An animatronic head has a fixed hoop that outlines its chin. One arm on each side hangs it from the cheeks.

- Datum: the M4 bolt through the cheek strip's flat outer face. The strip is upright there and 10 mm wide, and ends 15 mm below the bolt.
- Hoop: held by one M4 bolt, 47 mm from the datum. The hoop's end has its outer face in the same plane as the cheek strip's. From its bolt the hoop, 10 mm wide, normally runs forward at 20° below level.
- Setting: the arm normally slopes 26° forward from upright. The owner changes the slope by hand, and the bolts then hold it.
- Owners also want to clip or bolt small parts along the arm with M4.
- Load: the hoop weighs about 8 g, shared by two arms. A 10 N sideways finger push at the arm's free lower end should leave nothing bent.
- The arm is in full view, indoors, and is needed 20 times a year.

Both neighbours present their outer faces in one plane, so the arm can be a flat strip outside them. It is laser-cut from 2.5 mm soft steel, 10 mm wide, tumbled and nickel-plated. With no bend and no handed feature, the same piece serves left and right.

Round 4.3 mm holes, 47 mm apart, fix the hoop's distance; the arm's slope and the hoop's tilt are left to set. Half of 8 g and the arm's own 9 g are no load for an M4 bolt clamped on flat sheet, so friction alone holds the setting.

Between the holes a 33 mm slot takes an M4 bolt anywhere from 18 mm along the arm from the datum to the slot's lower end. Above that, at the normal slope, the cheek strip lies behind it. The slot costs strength: in 0.8 mm sheet, 10 N × 57 mm on 0.6 mm³ is over 900 MPa, and still over 400 MPa if the hoop shares it. Soft steel may yield from 140 MPa, so the finger push would leave such an arm bent: it misses that need by a factor of 3 to 7. The sheet is therefore 2.5 mm, where 10 N × 57 mm on 5.9 mm³ is under 100 MPa.

The cheek strip, of 0.8 mm soft steel, takes the push on a longer lever, up to 101 mm from its own upper bolt, and bends in the arm's place. Its designer is asked for 2 mm S355MC, which yields from 355 MPa: 10 N × 101 mm on 3.8 mm³ is under 270 MPa. Its outer face at the datum stays where it is, and it can't be much thicker, as the jaw's line runs close behind the right one's nut. The nut at the datum is a thin one, 2.2 mm high: with the jaw wide open, the line would rub on a full one of 3.2 mm. The frame that the strip is bolted to takes the same 1 N m and is to be checked with it. The M4 bolt at the datum is 10 mm long, to reach through both and a washer, and the hoop's is 8 mm.
 Below the hoop's bolt the arm runs on to 64 mm, with a 9 mm slot for one more part and 2.5 mm of steel at its end. That part's bolt goes at the slot's lower end, with its nut outside: the hoop's edge passes 3.6 mm from the bolt's middle, which just clears a 7 mm head but no washer. Tilting the hoop up gives more room.

The part in OpenSCAD (millimetres):

```openscad
// Chin arm.

$fn = 96;

T = 2.5;  // sheet; a 10 N push at the free end would leave 0.8 bent
PITCH = 10;
HOLE = 4.3;
STRIP = 10;
FLANGE_SLOT = 9;
CHIN_BOLT = 47;
CHIN_L = 64;

// A hole, or a slot of that overall length along x, centred at x.
module pierce(x, length = 0, d = HOLE) {
    reach = max(length - d, 0) / 2;
    translate([x, 0])
        hull()
            for (side = [-1, 1])
                translate([side * reach, 0])
                    circle(d = d);
}

module arm() {
    linear_extrude(T)
        difference() {
            union() {
                circle(d = STRIP);
                translate([0, -STRIP / 2])
                    square([CHIN_L, STRIP]);
            }
            pierce(0);
            pierce(CHIN_BOLT);
            pierce(CHIN_BOLT / 2, CHIN_BOLT - 14);
            pierce(CHIN_BOLT + PITCH, FLANGE_SLOT);
        }
}

arm();
```
